Something has to lie between a 25 kg lead battery and the plastic floor of its box, because four screw heads stand up from that floor. We need 24 a year.

From the middle of the box, the screws are at 55 mm to either side, in rows at -165 and +63 mm along it. Each is an M6 button head on a 12 mm washer, 4.9 mm high together. The battery is 330 x 170 mm and stands in the middle; a foam pad stands at each of its ends. The box's flat floor is 386 x 172 mm, its inside corners rounded to 8 mm.

The battery must not slide or rock on a boat in waves, nor press on the screws. Expect water and perhaps a trace of acid.

A sheet thicker than the screw heads, with holes round them, does the whole job. EPDM grips both plastics and stands water and dilute acid.

At 5 mm the sheet would end 0.1 mm above the heads, if all were of nominal size. The battery presses with 245 N on roughly 0.055 m², about 4.5 kPa, which hardly squeezes solid rubber. But an M6 washer may be 1.8 mm thick instead of 1.6 mm, which brings the heads to 5.1 mm, and rubber sheet of 5 mm commonly varies by 0.5 mm either way. A 5 mm mat could thus end up to 0.6 mm below the heads, and the battery would then press on the screws.

The mat is therefore cut from 6 mm sheet. Even at 5.5 mm that ends 0.4 mm above the tallest heads; thinner sheet must be rejected. The battery stands 1 mm higher than on 5 mm sheet, for which there is room under the box's lid.

The four holes are 15 mm, which leaves 1.5 mm round each washer. The mat is 170 mm wide like the battery, and 380 mm long, 50 mm more than the battery, so the end pads stand on it too. It stays on the flat of the floor, and its 8 mm corners follow the box.

The shape is flat, so it is cut straight from sheet by laser, without a die.

CAD program (CadQuery, mm):

```python
"""Battery mat."""

import cadquery as cq

SIDES = (-1, 1)  # starboard, port
BOX_RUNG_Y = -100
REAR_Y = 128
NUT_OUTER_X = 610
BOX_X, BOX_Y = 555, 65
BOX_SCREWS = [(k * (NUT_OUTER_X - BOX_X), y - BOX_Y) for k in SIDES for y in (BOX_RUNG_Y, REAR_Y)]
MAT_T = 6  # the screw heads are up to 5.1 high, and the sheet may be 0.5 thinner
BATTERY_W = 170
BATTERY_L = 330

MAT_HOLE = 15

mat = (
    cq.Workplane("XY")
    .box(BATTERY_W, BATTERY_L + 50, MAT_T, centered=(True, True, False))
    .edges("|Z")
    .fillet(8)
    .faces(">Z")
    .workplane(origin=(0, 0, MAT_T))
    .pushPoints(BOX_SCREWS)
    .hole(MAT_HOLE)
)

result = mat
```
